Each corner of a folding drone's frame needs a bracket that holds an arm on an upright 12 mm pin; the corners mirror one another, and 2,000 are needed a year. Take the pin at mid-height as datum, x outward and y toward the frame's near end. The side beam's face is at x = -40. A cross beam behind it takes four M6 screws at y = 26 and 58, z = ±15. Hose and leads come through a 32 mm hole at y = 1. The arm's knuckle is 58.6 mm high; the arm stands 38° from x toward y when locked, and folds back 128°. An 8 mm lock pin stands at (-16.2, 56.5), and a lock switch comes through the beam at y = 43. A cable guide inside the bracket is held by an M4 screw along x at y = -25.5, z = 0. Two M4 holes at (8, 21) and (19, 30), above and below, are for a further bracket. At the front, antenna and nose cover are screwed on top with M4 at x = -35, y = 8, 40 and 60. The arm's root moment is 300 N m.

Two legs on a web hold the pin at both ends. The legs are 6.6 mm thick with their middles 65.4 mm apart, so the moment puts 300 / 0.0654 = 4.6 kN on each, or 58 MPa of bearing on the 12 mm pin. That suits 6061-T6.

A U extrusion gives the form cheaply, but not the fit. Its 57.4 mm gap is milled to 58.8, which leaves the knuckle 0.2 mm of play without shims, and the mouth has a 1 mm lead-in. Both pin holes are reamed in line through the two legs. In plan the legs run out to a blunt point beyond the pin.

The web is 10 mm thick. Besides the four screws into the cross beam it has two more, at y = -22, on the far side of the cable hole. The holes are the same above and below mid-height, so the fork can be turned over and one part serves all four corners.

The part in build123d (millimetres):

```python
"""Hinge fork."""

import math
from collections import namedtuple
from build123d import *

SUB = Mode.SUBTRACT
X = Vector(1, 0, 0)
Z = Vector(0, 0, 1)
BOTH = RIDGES, HOLLOWS = (1, -1)
PITCH = {3: 0.5, 4: 0.7, 5: 0.8, 6: 1, 8: 1.25, 10: 1}  # M10 x 1 is for hose fittings
PORT_Y = 16
PORT_Z = 15
ARM_ANGLE = 38
FORK_BACK, FORK_WEB, FORK_H, FORK_Y = -40, 10, 72, (-32, 66)
FORK_RAW_GAP = 57.4
FORK_GAP = 58.8
FORK_LEAD = 1
FORK_PLAN = [(FORK_BACK, FORK_Y[0]), (6, FORK_Y[0], 12), (47, 22, 4), (12, FORK_Y[1], 4), (FORK_BACK, FORK_Y[1])]
CROSS_Y, NUT_Y, WAY_Y, WAY_D, SENSOR_Y = 42, -22, 1, 32, 43
GUIDE_BOLT = -25.5
PIN_D = 12
PRESS = 0.02
LOCK_PIN = (22, 54.5)
LUG_Y = 60
MAST_BOLTS = (8, 40)


def sin(a):
    return math.sin(math.radians(a))


def tan(a):
    return math.tan(math.radians(a))


def point(frame, *p):
    """A point of that frame, in the frame that holds it."""
    return (frame * Location(Vector(*p))).position


def facing(at, z, x=None):
    return Location(Plane(Vector(at), x_dir=x, z_dir=Vector(z)))


def rounded_path(corners, radii, closed):
    """Lines and tangent arcs through the corners."""
    stops = []
    for i, (b, r) in enumerate(zip(corners, radii)):
        if not r:
            stops.append((b, None, b))
            continue
        u, v = (corners[i - 1] - b).normalized(), (corners[(i + 1) % len(corners)] - b).normalized()
        half = u.get_angle(v) / 2
        stops.append((b + u * (r / tan(half)), b + (u + v).normalized() * (r / sin(half) - r), b + v * (r / tan(half))))
    edges = []
    for i, (a, mid, b) in enumerate(stops):
        if mid is not None:
            edges.append(Edge.make_three_point_arc(a, mid, b))
        following = stops[(i + 1) % len(stops)][0]
        if (closed or i + 1 < len(stops)) and (following - b).length > 1e-5:
            edges.append(Edge.make_line(b, following))
    return Wire(edges)


def outline(points, plane=Plane.XY):
    """A face from corners (x, y) or (x, y, radius)."""
    if sum(a[0] * b[1] - b[0] * a[1] for a, b in zip(points, points[1:] + points[:1])) < 0:
        points = points[::-1]
    return Face(rounded_path([plane.from_local_coords(p[:2]) for p in points], [p[2] if len(p) > 2 else 0 for p in points], True))


def block(x0, x1, y0, y1, z0, z1):
    return Solid.make_box(abs(x1 - x0), abs(y1 - y0), abs(z1 - z0), Plane((min(x0, x1), min(y0, y1), min(z0, z1))))


def rod(d, a, b, end=None):
    """A cylinder from a to b, or a cone that is "end" across at b."""
    a, b = Vector(a), Vector(b)
    plane = Plane(a, z_dir=b - a)
    return Solid.make_cylinder(d / 2, (b - a).length, plane) if end is None else Solid.make_cone(d / 2, end / 2, (b - a).length, plane)


def spun(profile, angle=360):
    """Corners (r, z) or (r, z, radius), turned about z."""
    return Solid.revolve(outline(profile, Plane.XZ), angle, Axis.Z)


Bore = namedtuple("Bore", "at along d depth kind", defaults=["through"])  # kind: through, drilled (blind), reamed, tapped (right through), blind (tapped)


def bored(holes):
    """What drills, reamers and taps take away."""
    out = []
    for at, along, d, depth, kind in holes:
        if kind == "blind":
            core, deep = (d - PITCH[d]) / 2, depth + 3 * PITCH[d]
            out.append(facing(at, along) * spun([(0, -0.5), (d / 2, -0.5), (d / 2, depth), (core, depth), (core, deep), (0, deep + 0.6 * core)]))
        elif kind == "drilled":
            out.append(facing(at, along) * spun([(0, -0.5), (d / 2, -0.5), (d / 2, depth), (0, depth + 0.3 * d)]))
        else:
            out.append(rod(d, Vector(at) - along * 0.5, Vector(at) + along * (depth + 0.5)))
    return out


LOCK_IN_FORK = point(Rot(0, 0, ARM_ANGLE), *LOCK_PIN, 0)
FORK_BOLTS = [(y, s * PORT_Z) for y in (CROSS_Y - PORT_Y, CROSS_Y + PORT_Y, NUT_Y) for s in BOTH]
FORK_ROOT = FORK_BACK + FORK_WEB
FORK_LEG = [(FORK_BACK, FORK_H / 2), (49, FORK_H / 2), (49, FORK_RAW_GAP / 2), (FORK_ROOT + 2, FORK_RAW_GAP / 2), (FORK_ROOT, FORK_RAW_GAP / 2 - 2)]
FORK_SECTION = [(x, -z) for x, z in FORK_LEG] + FORK_LEG[::-1]
FORK_FACED, FORK_MOUTH = FORK_ROOT + 8, [Vector(p[:2]) for p in FORK_PLAN[2:4]]
FORK_PINS = [Bore(Z * FORK_H / 2, -Z, PIN_D, FORK_H, "reamed"), Bore(LOCK_IN_FORK + Z * FORK_H / 2, -Z, 8 - PRESS, FORK_H, "reamed")]
FORK_TAPS = {s: [Bore(Vector(FORK_BACK + FORK_WEB / 2, y, s * FORK_H / 2), Z * -s, 4, 9, "blind") for y in (*MAST_BOLTS, LUG_Y)] for s in BOTH}
FORK_PORTS = {s: [Bore(Vector(x, y, s * FORK_H / 2), Z * -s, 4, (FORK_H - FORK_GAP) / 2, "tapped") for x, y in ((8, 21), (19, 30))] for s in BOTH}  # for a bracket; two screws close the upper pair
FORK_WEB_HOLES = [Bore(Vector(FORK_BACK, y, z), X, 6.6, FORK_WEB) for y, z in FORK_BOLTS] + [Bore(Vector(FORK_BACK, SENSOR_Y, 0), X, 6.6, FORK_WEB), Bore(Vector(FORK_BACK, GUIDE_BOLT, 0), X, 4, FORK_WEB, "tapped")]

along = (FORK_MOUTH[1] - FORK_MOUTH[0]).normalized()
mouth = Plane(FORK_MOUTH[0], x_dir=along.cross(Z), z_dir=-along)
lead = [(-FORK_LEAD, FORK_GAP / 2), (1, FORK_GAP / 2 + FORK_LEAD + 1)]
with BuildPart() as part:
    extrude(outline(FORK_SECTION, Plane.XZ), 100, both=True)
    extrude(outline(FORK_PLAN), FORK_H, both=True, mode=Mode.INTERSECT)
    add(block(FORK_FACED, 60, -100, 100, -FORK_GAP / 2, FORK_GAP / 2), mode=SUB)
    extrude(outline(lead + [(x, -z) for x, z in lead[::-1]], mouth), 100, both=True, mode=SUB)
    add(bored(FORK_PINS + FORK_TAPS[1] + FORK_TAPS[-1] + FORK_PORTS[1] + FORK_PORTS[-1] + FORK_WEB_HOLES + [Bore(Vector(FORK_BACK, WAY_Y, 0), X, WAY_D, FORK_WEB)]), mode=SUB)

result = part.part
```
